The tray closes the underside of a drone camera's head. From the head's centre (x right, y rearward, z up), the shell's seam is at z -27, over x -43.5 to 54 and y -40.5 to 55.5; cameras hang down to z -33.7. M2 screws enter the shell from below at (11, 29.7) and (-27, 51.6). The front bezel's M2 screws come at x -35.3 and 45.4, z -33; the rear cover's at (x -36.5, z -31.5) and (47.5, -26.5). The shell's partition, 1.2 mm thick, runs back and right from (11, 29) and parts the dry cameras from a wet fan bay; a 3 mm grommet sits in it on the seam at y 39. The head tilts about x, 75.5 mm from the fork's base; the fork's inner right corner slants from (43.9, 75.5) to (58, 61.4). Expect splashes and a 50 N hand; 4,000 a year.

This is a shallow, thin box with bosses at both ends, wanted 4,000 times a year, so I die cast it in A380 and machine only the holes. Inner walls have 2° of draft.

The floor is 1.2 mm thick with its outside at z -39, which leaves 4 mm under the lowest camera, and just over 2 mm where that camera passes over the thicker front rim. The rear lower edge then sweeps at most 68 mm from the tilt axis, over 7 mm short of the fork's base. At the rear right the floor rises to z -32.5, and its edge passes the fork's slanted corner by 2.2 mm.

The shell's partition is carried on down, with half of the grommet's hole in its edge, so the cameras stay shut off from the bay once the tray is glued to the shell all along the seam; bare metal on metal would let water through. A 2 mm hole drains the bay.

Three corner pilots, 1.5 mm tall with 0.2 mm play a side, guide the tray into the shell. Across their 95 mm die casting keeps to about ±0.1 mm at best, so tray and shell may differ by 0.2 mm. A close 0.05 mm a side would leave only 0.1 mm in all, and the pilots could bind and hold the seam open; 0.2 mm a side leaves 0.4 mm. The drilled screw holes, those for the bezel among them, set the tray's place. The two screws sit in deep wells on seats at z -29, so short screws reach the shell. The front rim and two rear bosses are tapped M2 for bezel and cover.

CAD program (build123d, mm):

```python
"""Tray."""

import functools
import math
from build123d import *

DRAFT = 1
CORE_DRAFT = 2
WALL = 1.2
M2 = 2
M2_CLEAR = 2.2
M2_WELL = 4.4
DRILL_DEPTH = 4.8
HEAD_LEFT, HEAD_RIGHT, HEAD_BOTTOM = -43.5, 54, -39
DECK, HUMP = 33, 39.7
CORNER_R, HUMP_R, STEP_R, STEP_W = 9, 13, 2.5, 5.9
FRONT_SEAM, REAR_SEAM, TRAY_SEAM = -40.5, 55.5, -27
HUMP_EDGE = ((FRONT_SEAM, -2.4), (-19, 6), (45, 6), (REAR_SEAM, -0.3))  # y, x
RELIEF_Z, RELIEF_R, RELIEF_X, RELIEF_Y = -32.5, 5.4, 17, (12, 28)  # the tray rises at the rear right
RIM_T, RIM_W = 4, 3.2  # front rim
BAY_X, BAY_Y = 11, 29  # corner of the fan bay
TRAY_SCREWS = ((BAY_X, BAY_Y + 0.7), (-27, 51.6))
TRAY_SCREW_SEAT = -29
TRAY_PILOT, TRAY_PILOT_PLAY, TRAY_DRAIN = (3, 6, 1.5), 0.2, ((14.5, 46), 2)  # pilots in three corners, with play for two castings, and the fan bay's drain
BEZEL_SCREWS = ((-40.8, 25.7), (48, 2), (-35.3, -33), (45.4, -33))
REAR_SCREWS = ((-37.5, 26), (47.5, 20), (-36.5, -31.5), (47.5, -26.5))
BEZEL_DOWELS = ((-38.9, 20.3), (10, 28.3))
REAR_BOSS_L = 6
GROMMET_AT = (39, TRAY_SEAM)
GROMMET_HOLE = 3


def spot(way, at, point):
    k = "xyz".index(way[1])
    return Vector(*point[:k], at, *point[k:2])


def along(way):
    return spot(way, 1 if way[0] == "+" else -1, (0, 0))


def outline(way, at, corners):
    """A face through corners (u, v) or (u, v, radius)."""
    points = [spot(way, at, c) for c in corners]
    if sum(a.cross(b).dot(along(way)) for a, b in zip(points, points[1:] + points[:1])) < 0:
        points, corners = points[::-1], corners[::-1]
    edges, ends = [], []
    for before, here, after, corner in zip(points[-1:] + points, points, points[1:] + points[:1], corners):
        a, b, r = (before - here).normalized(), (after - here).normalized(), corner[2] if len(corner) > 2 else 0
        half = math.radians(a.get_angle(b)) / 2
        ends.append((here + a * r / math.tan(half), here + (a + b).normalized() * r * (1 / math.sin(half) - 1), here + b * r / math.tan(half)) if r else (here,))
    for here, after in zip(ends, ends[1:] + ends[:1]):
        edges += [Edge.make_three_point_arc(*here)] if len(here) > 1 else []
        edges.append(Edge.make_line(here[-1], after[0]))
    return Face(Wire(edges))


def box(u0, u1, v0, v1, r=0):
    return [(u0, v0, r), (u1, v0, r), (u1, v1, r), (u0, v1, r)]


def centred(centre, size, r=0):
    return box(centre[0] - size[0] / 2, centre[0] + size[0] / 2, centre[1] - size[1] / 2, centre[1] + size[1] / 2, r)


def discs(way, at, d, centres=((0, 0),)):
    return [Face(Wire.make_circle(d / 2, Plane(spot(way, at, c), z_dir=along(way)))) for c in centres]


def inset(corners, by):
    """The same corners with every side moved inward."""
    points = [Vector(*c[:2]) for c in corners]
    turn = math.copysign(1, sum(a.cross(b).Z for a, b in zip(points, points[1:] + points[:1])))
    moved = []
    for before, here, after, corner in zip(points[-1:] + points, points, points[1:] + points[:1], corners):
        a, b = (here - before).normalized(), (after - here).normalized()
        point = here + Vector(0, 0, turn).cross(a + b) * by / (1 + a.dot(b))
        r = corner[2] if len(corner) > 2 else 0
        moved.append((point.X, point.Y, r and max(r - by * math.copysign(1, a.cross(b).Z * turn), 0.5)))
    return moved


def drafted(faces, depth, angle):
    """Each face extruded along its normal, narrowing by the draft."""
    solids = []
    for face in faces if isinstance(faces, list) else [faces]:
        normal = face.normal_at()
        prism = Solid.extrude(face, normal * depth)
        sides = [f for f in prism.faces() if abs(f.normal_at().dot(normal)) < 0.5]
        solids.append(prism.draft(sides, Plane(face.center(), z_dir=normal), angle))
    return solids


def between(a, b, v):
    """Where the line from a to b has v as its second coordinate."""
    return (a[0] + (b[0] - a[0]) * (v - a[1]) / (b[1] - a[1]), v)


def head_top(edge):
    return [(HEAD_RIGHT, DECK, CORNER_R), (edge + STEP_W, DECK, STEP_R), (edge, HUMP, STEP_R), (HEAD_LEFT, HUMP, HUMP_R)]


FRONT_OUTLINE = [(HEAD_LEFT, HEAD_BOTTOM, CORNER_R), (HEAD_RIGHT, HEAD_BOTTOM, CORNER_R), *head_top(HUMP_EDGE[0][1])]
REAR_BOTTOM = [(HEAD_LEFT, HEAD_BOTTOM, CORNER_R), (RELIEF_X, HEAD_BOTTOM), (RELIEF_X + STEP_W, RELIEF_Z), (HEAD_RIGHT, RELIEF_Z, RELIEF_R)]
REAR_OUTLINE = [*REAR_BOTTOM, *head_top(HUMP_EDGE[-1][1])]
INNER_LEFT, INNER_RIGHT = HEAD_LEFT + WALL + 0.05, HEAD_RIGHT - WALL - 0.05
OPTICS_PLAN = [(INNER_LEFT, FRONT_SEAM + RIM_T, 2), (INNER_RIGHT, FRONT_SEAM + RIM_T, 2), (INNER_RIGHT, BAY_Y, 2), (BAY_X, BAY_Y, 1), (BAY_X, REAR_SEAM - WALL, 2), (INNER_LEFT, REAR_SEAM - WALL, 2)]
BAY_PLAN = box(BAY_X + WALL, INNER_RIGHT, BAY_Y + WALL, REAR_SEAM + 6, 2)
DOWEL_BOSSES = [box(*((x - 12, x + 2.2, z - 2.2, z + 6) if x < 0 else (x - 2.2, x + 2.2, z - 2.2, z + 12)), 2) for x, z in BEZEL_DOWELS]  # each tied to its wall


@functools.cache
def front_opening():
    """The way through the front rim of shell and tray, round the bosses of screws and dowels."""
    depth = RIM_T + 2
    with BuildPart() as opening:
        add(drafted(outline("+y", FRONT_SEAM, inset(FRONT_OUTLINE, RIM_W - 0.2)), depth, DRAFT))
        for x, z in BEZEL_SCREWS:
            side = math.copysign(12, x)
            add(drafted(outline("-y", FRONT_SEAM + depth, box(*sorted((x - side / 4, x + side)), z - (12 if z < 0 else 3.1), z + 3.1, 2.8)), depth, DRAFT), mode=Mode.SUBTRACT)
        add(drafted([outline("-y", FRONT_SEAM + depth, boss) for boss in DOWEL_BOSSES], depth, DRAFT), mode=Mode.SUBTRACT)
    return opening.part


def grommet_seat():
    """Half in the shell and half in the tray, through the fan bay's wall."""
    return extrude(discs("+x", BAY_X - 1, GROMMET_HOLE, [GROMMET_AT]), amount=WALL + 2, mode=Mode.PRIVATE)


@functools.cache
def lower_hull(wall=0):
    """The head below the tray's seam; with a wall, the room inside it."""
    top, past = TRAY_SEAM + 3 * wall, 4 * wall
    right = lambda y, z, r: outline("+y", y, inset([(0, z), (HEAD_RIGHT, z, r), (HEAD_RIGHT, top), (0, top)], wall))
    with BuildPart() as hull:
        loft([right(FRONT_SEAM - past, HEAD_BOTTOM, CORNER_R), right(RELIEF_Y[0] - wall / 5, HEAD_BOTTOM, CORNER_R), right(RELIEF_Y[1] - wall / 5, RELIEF_Z, RELIEF_R), right(REAR_SEAM + past, RELIEF_Z, RELIEF_R)], ruled=True)
        left = [*REAR_BOTTOM[:2], between(REAR_BOTTOM[1], REAR_BOTTOM[2], top), (HEAD_LEFT, top)]
        extrude(outline("+y", FRONT_SEAM - past, inset(left, wall)), amount=REAR_SEAM - FRONT_SEAM + 2 * past)
    return hull.part


PILOT_CORNERS = [centred(corner, (2 * TRAY_PILOT[0], 2 * TRAY_PILOT[1]), 1) for corner in (*OPTICS_PLAN[:2], OPTICS_PLAN[-1])]


@functools.cache
def tray_room():
    deep = TRAY_SEAM - HEAD_BOTTOM
    with BuildPart() as room:
        add(drafted([outline("-z", TRAY_SEAM, plan) for plan in (OPTICS_PLAN, BAY_PLAN)], deep, CORE_DRAFT))
        add(lower_hull(WALL), mode=Mode.INTERSECT)
        add(drafted(discs("+z", HEAD_BOTTOM, M2_WELL + 2.8, TRAY_SCREWS), deep, CORE_DRAFT), mode=Mode.SUBTRACT)
        add(drafted([outline("-z", TRAY_SEAM, corner) for corner in PILOT_CORNERS], deep, -CORE_DRAFT), mode=Mode.SUBTRACT)
        add(grommet_seat())
    return room.part


@functools.cache
def tray_casting():
    with BuildPart() as tray:
        add(lower_hull())
        add(tray_room(), mode=Mode.SUBTRACT)
        add(front_opening(), mode=Mode.SUBTRACT)
        # Bosses for the rear cover
        for x, z in REAR_SCREWS[2:]:
            with BuildPart():
                add(drafted(outline("+z", HEAD_BOTTOM, box(x - 3, x + 3, REAR_SEAM - REAR_BOSS_L - 0.3, REAR_SEAM + 3, 1.5)), z + 2.4 - HEAD_BOTTOM, CORE_DRAFT))
                extrude(outline("-y", REAR_SEAM, inset(REAR_OUTLINE, WALL / 2)), amount=10, mode=Mode.INTERSECT)
        # Pilots that stand up into the shell's corners
        with BuildPart():
            add(drafted([outline("+z", TRAY_SEAM, corner) for corner in PILOT_CORNERS], TRAY_PILOT[2], CORE_DRAFT))
            add(drafted(outline("+z", TRAY_SEAM, inset(OPTICS_PLAN, TRAY_PILOT_PLAY)), TRAY_PILOT[2], 10), mode=Mode.INTERSECT)
        add(drafted(discs("+z", HEAD_BOTTOM, M2_WELL + 0.5, TRAY_SCREWS), TRAY_SCREW_SEAT - HEAD_BOTTOM, 1.5), mode=Mode.SUBTRACT)
    return tray.part


with BuildPart() as tray:
    add(tray_casting())
    extrude(discs("+y", FRONT_SEAM, M2, BEZEL_SCREWS[2:]), amount=RIM_T + 1.5, mode=Mode.SUBTRACT)
    extrude(discs("-y", REAR_SEAM, M2, REAR_SCREWS[2:]), amount=DRILL_DEPTH, mode=Mode.SUBTRACT)
    extrude(discs("+z", TRAY_SCREW_SEAT, M2_CLEAR, TRAY_SCREWS), amount=3, mode=Mode.SUBTRACT)
    extrude(discs("+z", HEAD_BOTTOM, TRAY_DRAIN[1], TRAY_DRAIN[:1]), amount=WALL + 1, mode=Mode.SUBTRACT)

result = tray.part
```
